A loader's engine hood turns on two hinges and is held up by two gas springs, and all six joints use the same small pin, 240 a year. At each joint two lugs, 5 mm thick with 8.3 mm holes, stand 11 mm apart and hold an eye 10 mm wide with a hole of at least 8.1 mm; the load is up to about 1 kN, across the pin. Some joints can be reached from one side only with a hand under the hood, the pins must come out again without a hammer, and they see rain, dust and engine heat.

An 8 mm pin fits the tightest eye with 0.1 mm of play. At 1 kN it bends to about 55 MPa and shears at 10 MPa, which C45 takes untreated, so it is turned from bar and zinc plated against rain.

A head 13 mm across and 3 mm thick stops it against one lug, so that a hand can push it home by feel. On the far side an E-clip holds it, because a clip goes on and off sideways with pliers and needs no hole lined up, as a split pin would. Its groove is 6 mm in diameter and 0.8 mm wide, and begins 21.3 mm under the head: the 21 mm over the lugs plus 0.3 mm, so the clip is not squeezed. The groove lies outside the loaded length. The pin ends 4 mm beyond the grip with a 0.5 mm chamfer to find the holes.

CAD program (CadQuery, mm):

```python
"""Clevis pin."""

import cadquery as cq

LUG_T = 5
LUG_GAP = 11
CLEVIS_D = 8
CLEVIS_HEAD, CLEVIS_END, CLEVIS_GROOVE = (13, 3), 4, (6, 0.8)  # for an E-clip DIN 6799 6

CLEVIS_GRIP = LUG_GAP + 2 * LUG_T + 0.3

r, z, (head, high), (groove, width) = CLEVIS_D / 2, -CLEVIS_GRIP, CLEVIS_HEAD, CLEVIS_GROOVE

result = (
    cq.Workplane("XZ")
    .polyline([
        (0, z - CLEVIS_END), (r - 0.5, z - CLEVIS_END), (r, z - CLEVIS_END + 0.5),
        (r, z - width), (groove / 2, z - width), (groove / 2, z), (r, z), (r, 0),
        (head / 2, 0), (head / 2, high - 0.5), (head / 2 - 0.5, high), (0, high),
    ])
    .close()
    .revolve(360, (0, 0, 0), (0, 1, 0))
)
```
